The fork that carries a small cart's steered wheel has to be closed below its fixed arm. The fork turns 28° each way on a steel journal of 2.96 mm, which reaches 2.6 mm below the arm's underside, the last 0.3 mm of it a chamfer. The arm's end is round, 5.7 mm in radius about the journal, and should have 0.1 mm of play above this piece. The knuckle block comes down from above with a tongue 3.96 mm thick and 12 mm wide, from 6 mm outward of the journal's axis, ending 1 mm below this piece's top. It has two M2 threads 8.5 mm out, 3.4 mm either side of the middle. The wheel's shock pulls the piece up against the arm with 36 N and sideways on the journal with 26 N. Twenty a year, for dry and dusty floors.

The plate is both a bearing and a clamp, so I mill it from acetal, which runs dry on steel. At 3 mm thick it covers the journal over 2.5 mm, of which 2.2 mm bear above the chamfer, and the pressure is 26 / (2.96 × 2.2) = 4.0 MPa.

A groove 4 mm wide and 1 mm deep takes the block's tongue. Its flanks keep the fork from twisting, to 0.04 mm over 12 mm; the two 2.2 mm screw holes only clamp.

Under the groove 2 mm remain. The arm's edge presses 2.8 mm inside the screws and bends that section across their holes: 36 × 2.8 / 5.1 = 20 MPa, against a yield of about 65. The outline is as wide as the block, 12 mm, with a half-round end about the journal that leaves a 4.5 mm wall.

CAD program (FreeCAD, mm):

```python
"""Knuckle plate. Closes the knuckle's fork below the arm; the origin is on the journal's axis, at half the plate's thickness, and y points outward"""

import FreeCAD as App
import Part
from FreeCAD import Vector

SIDES = (1, -1)  # left, right
CLEARANCE = {2: 2.2, 2.5: 2.7, 3: 3.2}
KNUCKLE_W = 12
BLOCK_AT, BLOCK_T = 6, 5  # inner face from the kingpin; thickness
PLATE_T = 3
GROOVE_W, GROOVE_DEPTH = 4, 1  # across each knuckle plate; the block's tongue in it sets the wheel's toe
KNUCKLE_SCREW_X = 3.4
JOURNAL_D = 3

KNUCKLE_SCREWS = [(side * KNUCKLE_SCREW_X, BLOCK_AT + BLOCK_T / 2) for side in SIDES]


def knuckle_plate_outline(z):
    r = KNUCKLE_W / 2
    end = BLOCK_AT + BLOCK_T
    left, right = Vector(-r, 0, z), Vector(r, 0, z)
    arc = Part.Arc(left, Vector(0, -r, z), right).toShape()
    sides = Part.makePolygon([right, Vector(r, end, z), Vector(-r, end, z), left])
    return Part.Face(Part.Wire([arc] + sides.Edges))


def hole(x, y, d):
    return Part.makeCylinder(d / 2, PLATE_T + 2, Vector(x, y, -PLATE_T / 2 - 1))


outline = knuckle_plate_outline(-PLATE_T / 2)
plate = outline.extrude(Vector(0, 0, PLATE_T))
groove = Part.makeBox(
    KNUCKLE_W + 2, GROOVE_W, GROOVE_DEPTH + 1,
    Vector(-KNUCKLE_W / 2 - 1, BLOCK_AT, PLATE_T / 2 - GROOVE_DEPTH),
)
plate = plate.cut(groove)
plate = plate.cut(hole(0, 0, JOURNAL_D))
for x, y in KNUCKLE_SCREWS:
    plate = plate.cut(hole(x, y, CLEARANCE[2]))

result = plate
Part.show(result)
```
